Job: carry the pinion shaft of an underwater auger drive and join the gear case to the motor's mounting plate. Forty a year, light, oil-tight, good for 10 m of water.

Heights run up the motor's axis from the auger's axis. With the lift at zero, the motor's axis leans 20° to the rear, which is +x.
- Gear case: top face at 80, bore 90 mm, M8 threads at x ±60, y ±29, where y lies along the auger.
- Mounting plate: underside at 185, 15 mm thick, bore 82.55 mm, with four M8 screws from above on a 108 mm circle, two on the x axis and two on the y axis. The motor's own pilot fills the top 6 mm of that bore.
- Pinion shaft: two taper roller bearings, 40 × 68 × 19, the lower from 96 and the upper from 161.
- Paddles on the auger sweep past beyond y ±55, from 82 to 119 mm off its axis.
- Wall in front of the neck, at x -88 to -83: a 26 mm hole at height 152 gives access to a filler plug.

At stall the teeth push sideways with 5.5 kN at height 51. The bearings need oil and adjustable end play.

This is a round piece with two flanges, turned from aluminium bar. The bearings sit one above the other, 65 mm apart, but their tapers bring the load centres to about 54 mm. The overhung tooth force so loads the lower one with about 5.5 × 114 / 54 = 12 kN. Both stand in one 68 mm bore, inside an 88 mm barrel with 10 mm walls. The lower rests on a shoulder over a 56 mm throat. The upper is held by a circlip, with room for shims that set the end play.

Spigots of 90 and 82.55 mm centre the neck in the case and the plate, each with an O-ring. The upper one is 7 mm long and stops 2 mm short of the motor's pilot.

The 14 mm foot flange is 148 mm across to reach its screws, but would foul the paddles, so it has flats at y ±52. The top flange is only 124 mm, so a key passes it down to the foot screws. A filler plug at height 152, on the front, sets an oil level that covers the lower bearing and wets the upper one. It does so because the neck leans back: with the lift at zero, the oil rises from the plug's lower lip at 147 by 71 × tan 20° = 26 mm to the rear rollers, and stands at 173 there, 12 mm up the upper bearing.

The model, in CadQuery:

```python
"""Gear neck."""

import cadquery as cq

SIDES = (-1, 1)  # left, right
CLEAR = {3: 3.4, 4: 4.5, 5: 5.5, 6: 6.6, 8: 9, 10: 11, 12: 13.5, 16: 17.5}  # ISO 273 medium
BEARINGS = {6002: (15, 32, 9), 6008: (40, 68, 15), 6009: (45, 75, 16), 6204: (20, 47, 14), 7205: (25, 52, 15), 21304: (20, 52, 15),
    32008: (40, 68, 19)}
CIRCLIPS = {32: (33.7, 1.2), 47: (49.5, 1.75), 68: (71, 2.5)}  # DIN 472 by bore: groove, thickness
SLIP = 0.04  # comes off a spigot or a pin
ORBIT_PILOT = 82.55
PEDESTAL_TOP = 185
CASE_Y = 52
CASE_TOP = 80
NECK_SPIGOT = 90
RING_GROOVE, RING_IN = (2.8, 1.5), 3.4  # for a cord of 2: width and depth, and how far it lies inside the joint
NECK_D, NECK_FOOT, NECK_BARREL, NECK_FLANGE, NECK_CIRCLE, NECK_SEATS = 124, 148, 88, 14, 108, (96, 161)
SHIM_T = 0.5  # under the circlip; chosen at assembly for 0.05 of end play
NECK_SCREWS = [(a * 60, b * 29) for a in SIDES for b in SIDES]
FILLER_Z, SPOT_D, SPOT_DEPTH = 152, 16, 1.5  # filled to this plug, the oil covers the lower bearing, and the upper one's rollers dip in it
FILLER = cq.Workplane("YZ", origin=(SPOT_DEPTH - NECK_BARREL / 2, 0, FILLER_Z))


def level(z):
    return cq.Workplane("XY", origin=(0, 0, z))


def circlip_groove(bore, z):
    return level(z).circle(CIRCLIPS[bore][0] / 2).extrude(CIRCLIPS[bore][1] + 0.15)


def ring_groove(r, z):
    """For an O-ring with its middle at z, on a spigot."""
    width, depth = RING_GROOVE
    return level(z - width / 2).circle(r + 1).circle(r - depth).extrude(width)


def oil_port(wall):
    """M10 x 1 through a round wall, from the spot face on which its plug seals."""
    spot = FILLER.circle(SPOT_D / 2).extrude(-2 * SPOT_DEPTH)
    return FILLER.circle(10 / 2).extrude(wall).union(spot)


low, high, seat, throat = (NECK_SPIGOT - SLIP) / 2, (ORBIT_PILOT - SLIP) / 2, BEARINGS[32008][1] / 2, 28
foot, top, end, barrel = CASE_TOP + NECK_FLANGE, PEDESTAL_TOP - NECK_FLANGE, PEDESTAL_TOP + 7, NECK_BARREL / 2

# the half section, chamfers included
neck = (
    cq.Workplane("XZ")
    .polyline([
        (throat + 0.5, CASE_TOP - 8), (low - 1, CASE_TOP - 8), (low, CASE_TOP - 7), (low, CASE_TOP),
        (NECK_FOOT / 2 - 0.5, CASE_TOP), (NECK_FOOT / 2, CASE_TOP + 0.5),
        (NECK_FOOT / 2, foot - 0.5), (NECK_FOOT / 2 - 0.5, foot),
        (barrel, foot), (barrel, top),
        (NECK_D / 2 - 0.5, top), (NECK_D / 2, top + 0.5),
        (NECK_D / 2, PEDESTAL_TOP - 0.5), (NECK_D / 2 - 0.5, PEDESTAL_TOP),
        (high, PEDESTAL_TOP), (high, end - 1), (high - 1, end),
        (seat + 2, end), (seat, end - 2), (seat, NECK_SEATS[0]),
        (throat, NECK_SEATS[0]), (throat, CASE_TOP - 7.5),
    ])
    .close()
    .revolve(360, (0, 0, 0), (0, 1, 0))
)

for r, z in ((low, CASE_TOP - RING_IN), (high, PEDESTAL_TOP + RING_IN)):
    neck = neck.cut(ring_groove(r, z))
neck = neck.cut(circlip_groove(68, NECK_SEATS[1] + BEARINGS[32008][2] + SHIM_T))

# flats, which the paddles pass
flats = (
    level(CASE_TOP)
    .pushPoints([(0, side * (CASE_Y + NECK_FOOT) / 2) for side in SIDES])
    .rect(2 * NECK_FOOT, NECK_FOOT - CASE_Y)
    .extrude(NECK_FLANGE)
)
neck = neck.cut(flats)

neck = neck.cut(level(CASE_TOP).pushPoints(NECK_SCREWS).circle(CLEAR[8] / 2).extrude(NECK_FLANGE))
neck = neck.cut(level(top).polarArray(NECK_CIRCLE / 2, 0, 360, 4).circle(8 / 2).extrude(NECK_FLANGE))  # M8
neck = neck.cut(oil_port(barrel - seat))

result = neck
```
